We need 120,000 contacts a year that each take 32 A from a busbar to a 4 mm² lead. Two sides press on the bar with about 10 N each, over half from a separate steel spring.

Datum: lead axis at the contact's tail; y towards the bar, x towards the pocket's closed side, z across the bar; mm.
- Bar: 2 thick, along x, up to 0.8 off z 0, front edge y 17. Channel 6.8 high, y 12 to 27.
- Lead: insulation 4.2 across, arriving from the tail.
- Housing: a seat at y 0 takes 20 N of push and 60 N of lead pull.
- Carrier: wall at x -2.15; shoulder at y 10.5, from x 1.7 on, pulls the contact off.
- Spring: slides on from +x, 5.5 high inside, closed side at x 3.4. 1.0 dimples at x -0.7, y 4.5; fingers press at y 19.3.
- Next contacts: 9 off in x and 7.7 off in z, each on its own bar; at least 5.5 of air from jaw to jaw, for 690 V and a 6 kV impulse.

With the steel carrying over half of the force, the contact can be chosen for conduction. I take brass C260, 0.8 mm, from a progressive die, with a silver stripe plated on the strip where the throat and flares will be.

The tail is a channel 5.4 mm high, which fits inside the spring; 1 mm holes take its dimples. The web runs on between the arms to y 10.2, open from the side, so that the strands can be welded along it. The shoulder pulls on its end. Two wings, freed by notches, are crimped round the insulation and keep bending off the weld.

The arms are 3.4 mm wide and 14 mm long to the throat. Under the spring they lean in to a 1.0 mm gap, as drawn, so the bar moves each by 0.5 mm. The die must leave the gap at 1.2 mm, since the spring closes each arm by another 0.4 degrees, or 0.1 mm at the throat. Flares at 20 degrees open to 3.6 mm and catch a bar 0.8 mm off centre. They narrow to 2.2 mm at the tip.

The part in build123d (millimetres):

```python
"""Jaw, its arms as the fitted spring holds them, its wings crimped or still open.

y starts at the housing's front: the brief's y 0 is y 10 here.
"""

from math import cos, degrees, radians, sin, tan
from build123d import *

JAW_T, JAW_R, JAW_W, JAW_H = 0.8, 0.7, 3.4, 5.4
LEAD_D = 4.2
TAIL_Y = 10  # live metal begins one creepage distance behind the front
WING_L, NOTCH_X, NOTCH_W = 2.4, 0.4, 0.8  # two wings are crimped round the lead's insulation
WEB_END_Y = 20.2
ARM_Y, KINK_Y, THROAT_Y, NARROW_Y = 16.5, 17.5, 30.5, 31.5
ARM_ANGLE, FLARE_ANGLE, FLARE_L, TIP_W, TIP_R = 6.2, 20, 3.8, 2.2, 0.5
LOCK_X, LOCK_Y, LOCK_D = -0.7, 14.5, 1  # holes for the spring's dimples
BEND_X = LEAD_D / 2 - JAW_R  # the lead lies on the web; the flanges reach from here to EDGE_X
EDGE_X, ARM_X, WEB_FLAT = BEND_X - JAW_W, BEND_X - JAW_W / 2, JAW_H - 2 * (JAW_R + JAW_T)


def across(y):
    """The x, z plane at y; its normal points to the front."""
    return Plane.XZ.offset(-y)


def d_shape(left, height, radius):
    """A rectangle from x = left, rounded about BEND_X on the side of the jaw's web."""
    with BuildSketch() as shape:
        with Locations((left, 0)):
            Rectangle(BEND_X + radius - left, height, align=(Align.MIN, Align.CENTER))
        fillet(shape.vertices().group_by(Axis.X)[-1], radius)
    return shape.sketch


def channel(height, thickness, radius):
    """Section of a strip bent to a C that is open toward -x."""
    return d_shape(EDGE_X, height, radius + thickness) - d_shape(EDGE_X, height - 2 * thickness, radius)


def leaf(points, thickness, radius):
    """Side view of a strip that is bent along the given middle line."""
    with BuildSketch() as side:
        with BuildLine():
            FilletPolyline(*points, radius=radius + thickness / 2)
        trace(line_width=thickness)
    return side.sketch


ARM_Z = (JAW_H - JAW_T) / 2
THROAT_Z = ARM_Z - (THROAT_Y - KINK_Y) * tan(radians(ARM_ANGLE))
ARM_LINE = [(ARM_Y, ARM_Z), (KINK_Y, ARM_Z), (THROAT_Y, THROAT_Z),
            (THROAT_Y + FLARE_L * cos(radians(FLARE_ANGLE)), THROAT_Z + FLARE_L * sin(radians(FLARE_ANGLE)))]
crimped = True

section, arm = channel(JAW_H, JAW_T, JAW_R), leaf(ARM_LINE, JAW_T, JAW_R)
tip, half = ARM_LINE[-1][0] + JAW_T / 2 * sin(radians(FLARE_ANGLE)), JAW_W / 2
with BuildPart() as jaw:
    # two arms that lean together and flare; the flares narrow, away from the next pole
    with BuildSketch(Plane.YZ):
        add(arm)
        mirror(about=Plane.XZ)
    extrude(amount=JAW_W, both=True)
    with BuildSketch() as plan, Locations((ARM_X, 0)):
        Polygon((-half, ARM_Y), (half, ARM_Y), (half, NARROW_Y), (TIP_W / 2, tip), (-TIP_W / 2, tip), (-half, NARROW_Y), align=None)
        fillet(plan.vertices().group_by(Axis.Y)[-1], TIP_R)
    extrude(amount=JAW_H, both=True, mode=Mode.INTERSECT)
    # channel; its web runs on between the arms, open from the side for the welding horn
    with BuildSketch(across(ARM_Y)):
        add(section)
    extrude(amount=ARM_Y - TAIL_Y)
    with Locations((LEAD_D / 2, ARM_Y, 0)):
        Box(JAW_T, WEB_END_Y - ARM_Y, WEB_FLAT, align=(Align.MIN, Align.MIN, Align.CENTER))
    # notches that free the wings, and holes for the spring's dimples
    with BuildSketch():
        with Locations((NOTCH_X, TAIL_Y + WING_L)):
            Rectangle(JAW_W, NOTCH_W, align=(Align.MAX, Align.MIN))
        with Locations((LOCK_X, LOCK_Y)):
            Circle(LOCK_D / 2)
    extrude(amount=JAW_H, both=True, mode=Mode.SUBTRACT)
    # the wings, curled round the insulation
    if crimped:
        with Locations((0, TAIL_Y, 0)):
            Box(JAW_W, WING_L, 2 * JAW_H, align=(Align.MAX, Align.MIN, Align.CENTER), mode=Mode.SUBTRACT)
        for side in (1, -1):
            with BuildSketch(Plane.YZ), Locations((TAIL_Y + WING_L / 2, side * ARM_Z)):
                Rectangle(WING_L, JAW_T)
            revolve(axis=Axis((0, 0, 0), (0, -side, 0)), revolution_arc=degrees(-EDGE_X / ARM_Z))

result = jaw.part
```
